A rack for small test pieces has bars 21 mm wide and 8 mm thick that lie 26 mm above a tray, and this part stands under each end of a bar. One M4 screw passes down through the bar, 7 mm from its end, and through this part into a thread in the tray; the next bar is 34 mm away, centre to centre. A hand may push the top of a bar sideways with 50 N. Make 560 a year, for clean indoor use.

The sideways push is what could tip the bar, so the post is deepest in that direction: 26 mm across the bar and 14 mm along it. At the bar's top, 34 mm up, 50 N needs 50 × 34 / 13 = 131 N of screw tension, shared by two posts, which is little for an M4. At a pitch of 34 mm this leaves 8 mm between neighbouring posts.

Along the bar, 14 mm puts the screw in the middle and the post's outer face level with the bar's end.

It is a plain 6061 block, milled to 26 mm high so that all the bars lie level, with one 4.5 mm hole straight through. The outer face has a recess of 14 × 16 mm, 2 mm deep. The block is tumbled and anodised.

CAD program (build123d, mm):

```python
"""Bar post."""

import math
from build123d import *

def pair(half, middle=0):
    return middle - half, middle + half


ORIGIN = (0, 0)
CLEAR = {3: 3.4, 4: 4.5, 5: 5.5, 6: 6.6, 8: 9}
BAR_POST = 26
AXES = {"x": Vector(1, 0, 0), "y": Vector(0, 1, 0), "z": Vector(0, 0, 1)}


def level(axis, at):
    return {"x": Plane.YZ.offset(at), "y": Plane.XZ.offset(-at), "z": Plane.XY.offset(at)}[axis]


def rect(x0, x1, y0, y1, radius=0):
    return outline([(x0, y0), (x1, y0), (x1, y1), (x0, y1)], radius)


def centred(width, height, radius=0, at=ORIGIN):
    return rect(*pair(width / 2, at[0]), *pair(height / 2, at[1]), radius)


def outline(points, radius=0):
    """A polygon with rounded corners; a third number on a point is that corner's own radius."""
    if sum(a[0] * b[1] - b[0] * a[1] for a, b in zip(points, points[1:] + points[:1])) < 0:
        points = points[::-1]
    with BuildSketch() as sketch:
        Polygon(*[p[:2] for p in points], align=None)
        for x, y, *own in points:
            if r := own[0] if own else radius:
                fillet(sketch.vertices().sort_by_distance((x, y, 0))[0], r)
    return sketch.sketch


def discs(diameter, points=(ORIGIN,)):
    with BuildSketch() as sketch:
        with Locations(*points):
            Circle(diameter / 2)
    return sketch.sketch


def pad(sketch, axis, start, end, mode=Mode.ADD, taper=0):
    extrude(level(axis, start) * sketch, amount=abs(end - start), dir=AXES[axis] * math.copysign(1, end - start), taper=taper, mode=mode)


def pocket(sketch, axis, start, end):
    pad(sketch, axis, start, end, Mode.SUBTRACT)


def holes(diameter, points, axis, start, end):
    pocket(discs(diameter, points), axis, start, end)


with BuildPart() as post:
    pad(rect(-13, 13, 0, BAR_POST), "x", -7, 7)
    pocket(centred(14, 16, 3.5, (0, BAR_POST / 2)), "x", 7, 5)
    holes(CLEAR[4], [ORIGIN], "z", 0, BAR_POST)

result = post.part
```
